Inside a thin sheet-metal control box, this piece holds the pneumatic valves and takes the push of two handles to a post behind. It stands against the box's rear wall, between ends 357 mm apart. Four M6 bolts on a 50 mm square at its middle clamp it to the post. A handle bears on each end, 46 mm forward of its rear face and at mid-height, with a 14 mm pilot and an M8 bolt; a hand may push with 150 N at 252 mm from the middle. Tabs of the box's front fill the ends beyond 45.5 mm above and below mid-height. Eight M3 screws hold the valves and reach 4 mm into this piece. An air inlet fitting needs 22 mm round a point 48 mm to one side and 37.5 mm up. Two M5 manifold screws pass through. The tool is hand-guided, so mass counts. Ten a year.

One U does both jobs: a deck for the valves, and two arms for the handles. I fold it from 5 mm 5052, which bends without cracking at a 7 mm inner radius and weighs a third of steel.

The worst place is the deck at the clamp bolts: 150 N x 227 mm = 34 N m on 470 mm³ is 72 MPa, against a yield near 190. Beside the inlet's 22 mm hole it is 71 MPa. The thickness also gives the M3 screws their full 4 mm of thread, so the valves need no nuts behind the deck.

The U is 356.4 mm wide, 0.3 mm clear of the box at each end. Its arms are 84 mm high, which keeps them 3.5 mm from the front's tabs. The deck is higher, 126 mm, but there only 320 mm wide. Each arm has a 14.5 mm hole for the handle's pilot.

The part in build123d (millimetres):

```python
"""Chassis. Carries the valves, and leads the handles' forces to the post. Origin: the middle of the rear face."""

from build123d import *

PLATE_T = 5
BOX_W = 360
BOX_DEEP = 95
SHEET_T, SHEET_R = 1.5, 1.5
BRACKET_PITCH = 50
CORNER_R = 5
BRACKET_SCREWS = [(sx * BRACKET_PITCH / 2, sz * BRACKET_PITCH / 2) for sx in (-1, 1) for sz in (-1, 1)]
COVER_PLAY = 0.3
COVER_W = BOX_W - 2 * (SHEET_T + COVER_PLAY)
BUTTON_X = 150
CLOSE_BUTTON = (BUTTON_X, 26.5)
GAUGE = (-96, 30.5)
HANDLE_Y = BOX_DEEP / 2
HANDLE_HOLE = 14.5
INLET = (-48, 37.5)
INLET_ROOM = 22
CHASSIS_W, CHASSIS_DEEP, CHASSIS_ARM, CHASSIS_R = COVER_W, 80, 84, 7
DECK_W, DECK_H = 320, 126
MANIFOLD = (92.5, -44.5)
MANIFOLD_SCREWS = [(126, MANIFOLD[1] + dz) for dz in (-11, 11)]
MAIN_VALVE = (88, CLOSE_BUTTON[1])
MAIN_SCREWS = [(-25, 8), (25, -8)]
REGULATOR = (GAUGE[0], MANIFOLD[1])
REGULATOR_SCREWS = [(-13, 10), (13, -10)]
AND_VALVE = (0, 48)
AND_SCREWS = [(-18, 9), (18, -9)]
RESERVOIR = (0, 0)
RESERVOIR_SCREWS = [(0, side * 26) for side in (-1, 1)]
VALVE_SCREWS = [(x + dx, z + dz) for (x, z), holes in ((MAIN_VALVE, MAIN_SCREWS), (REGULATOR, REGULATOR_SCREWS), (AND_VALVE, AND_SCREWS), (RESERVOIR, RESERVOIR_SCREWS)) for dx, dz in holes]
CLEARANCE = {3: 3.4, 4: 4.5, 5: 5.5, 6: 6.6, 8: 9}
X, Y, Z = Vector(1, 0, 0), Vector(0, 1, 0), Vector(0, 0, 1)


def at(origin, z_dir=Z, x_dir=None):
    """The place whose z axis points along z_dir."""
    return Location(Plane(origin, x_dir=x_dir or (Y if abs(Vector(z_dir).X) > 0.9 else X), z_dir=z_dir))


def through_wall(places, y=0):
    """Places (x, z) on a wall that faces +y."""
    return [at((x, y, z), Y) for x, z in places]


def channel(width, depth, thickness=SHEET_T, radius=SHEET_R):
    """A folded U that stands on the x axis, open toward +y."""
    with BuildSketch() as section:
        Rectangle(width, depth, align=(Align.CENTER, Align.MIN))
        fillet(section.vertices().group_by(Axis.Y)[0], radius + thickness)
        with Locations((0, thickness + depth)):
            RectangleRounded(width - 2 * thickness, 2 * depth, radius, mode=Mode.SUBTRACT)
    return section.sketch


with BuildPart() as chassis:
    with BuildSketch():
        add(channel(CHASSIS_W, CHASSIS_DEEP, PLATE_T, CHASSIS_R))
    extrude(amount=CHASSIS_ARM / 2, both=True)
    fillet(chassis.edges().filter_by(Axis.X).group_by(Axis.Y)[-1], CORNER_R)
    with BuildSketch(Plane.XZ) as deck:
        Rectangle(DECK_W, DECK_H)
        Rectangle(CHASSIS_W - 2 * (PLATE_T + CHASSIS_R), CHASSIS_ARM)
        fillet(deck.vertices().filter_by_position(Axis.X, -DECK_W / 2, DECK_W / 2), CORNER_R)
    extrude(amount=-PLATE_T)
    for places, d in ((BRACKET_SCREWS, CLEARANCE[6]), (MANIFOLD_SCREWS, CLEARANCE[5]), ([INLET], INLET_ROOM), (VALVE_SCREWS, 3)):
        with Locations(*through_wall(places)):
            Hole(d / 2)
    with Locations(at((0, HANDLE_Y - SHEET_T, 0), X)):
        Hole(HANDLE_HOLE / 2)

result = chassis.part
```
